Two lift arms carry the digging head of a dredging robot, and each turns between a pair of these plates, 44 mm apart, on the front of the hull. Measured from the arm's 25 mm pivot pin, the lift cylinder's 20 mm pin lies 50 mm back and 136 up; the hull's front corner lies 133 back and 52 up, and from there the front wall leans back 29 degrees from upright while the bow falls away backward at 45. The cylinder pushes with up to 20 kN and pulls with 12 kN, forward and 7 to 32 degrees downward, shared by the pair; it works under water, and 200 plates are needed a year.

Both pins hang in front of the hull, and the cylinder's force runs from one to the other, so a single plate should hold both. It is laser-cut from 8 mm S355 and welded along the front wall and the bow, whose slopes its back edge follows.

Each pin sits in an ear of 22 mm radius. At the cylinder pin, 10 kN a plate gives 10,000/(20 × 8) = 63 MPa in bearing, and 10,000/(2 × 12 × 8) = 52 MPa across the ear. The thinner ear at the pivot, with 9.5 mm beside the hole, would see 66 MPa under the same force.

The holes are reamed through both plates after the pair has been welded together, because welding would pull finished holes out of line. A window is cut in the middle of the plate.

The part in FreeCAD (millimetres):

```python
"""Arm bracket, drawn flat: the pivot pin's axis is the origin, X points forward and Y up.

The hull's and the bracket's corners are given from a point 598 behind the pivot and 324 below it, with Z up, and are moved to the pivot in the sketch.
"""

import math
import FreeCAD as App
import Part
from FreeCAD import Vector

HULL_T = 4
HULL_HALF = 261
FLOOR_Z = 323
TOP_Z = 516
RIM_FRONT = 384
FOOT_FRONT = Vector(406, HULL_HALF, FLOOR_Z)
NOSE_X = 460
NOSE_Z = 377
PIVOT = Vector(598, 0, 324)
ANCHOR = Vector(548, 0, 460)
BRACKET_T = 8
BRACKET_EAR_R = 22
BRACKET_TOP = 463
BRACKET_LOW = 303
BRACKET_FRONT = [(500, BRACKET_TOP), (536, 478), (568, 452), (559, 420), (569, 382), (602, 356), (615, 338)]
BRACKET_WINDOW = [(462, 430), (510, 430), (540, 391), (510, 352), (462, 352), (484, 391)]
ARM_PIN = 25
CYLINDER_PIN = 20


def xz(point):
    return point.x, point.z


def outline(points):
    """A closed outline; a third number rounds that corner."""
    corners = []
    for i, (x, y, *radius) in enumerate(points):
        p = Vector(x, y, 0)
        if not radius:
            corners.append([p])
            continue
        r = radius[0]
        before = (Vector(*points[i - 1][:2], 0) - p).normalize()
        after = (Vector(*points[(i + 1) % len(points)][:2], 0) - p).normalize()
        half = before.getAngle(after) / 2
        length = r / math.tan(half)
        middle = p + (before + after).normalize() * (r / math.sin(half) - r)
        corners.append([p + before * length, middle, p + after * length])

    edges = []
    for corner, following in zip(corners, corners[1:] + corners[:1]):
        if len(corner) == 3:
            edges.append(Part.Arc(*corner).toShape())
        edges.append(Part.LineSegment(corner[-1], following[0]).toShape())
    return Part.Face(Part.Wire(edges))


def front_skin(z):
    """The x of the front wall's outside."""
    up = Vector(RIM_FRONT - NOSE_X, 0, TOP_Z - NOSE_Z).normalize()
    return NOSE_X + (z - NOSE_Z) * up.x / up.z + HULL_T / up.z


BRACKET_HOLES = [(0, 0, ARM_PIN), (*xz(ANCHOR - PIVOT), CYLINDER_PIN)]

chin = HULL_T * math.sqrt(2)  # the bow rises at 45 degrees
slope = (front_skin(NOSE_Z) - front_skin(TOP_Z)) / (TOP_Z - NOSE_Z)
nose_z = NOSE_Z + (front_skin(NOSE_Z) - NOSE_X - chin) / (1 + slope)
edge = [(front_skin(BRACKET_TOP), BRACKET_TOP), (*BRACKET_FRONT[0], 60), *BRACKET_FRONT[1:3], *[(*p, 40) for p in BRACKET_FRONT[3:6]], BRACKET_FRONT[6],
        (PIVOT.x, BRACKET_LOW), (FOOT_FRONT.x + 26, BRACKET_LOW), (FOOT_FRONT.x + chin + 4, FLOOR_Z + 4), (front_skin(nose_z), nose_z)]

thickness = Vector(0, 0, BRACKET_T)
bracket = outline(edge).extrude(thickness)
bracket = bracket.cut(outline([(*p, 3) for p in BRACKET_WINDOW]).extrude(thickness))
bracket.translate(Vector(-PIVOT.x, -PIVOT.z, 0))
for x, z, d in BRACKET_HOLES:
    center = Vector(x, z, 0)
    ear = Part.makeCylinder(BRACKET_EAR_R, BRACKET_T, center)
    ear.rotate(center, Vector(0, 0, 1), 180)  # keeps the seam inside the plate
    bracket = bracket.fuse(ear).removeSplitter()
    bracket = bracket.cut(Part.makeCylinder(d / 2, BRACKET_T, center))

result = bracket
Part.show(result)
```
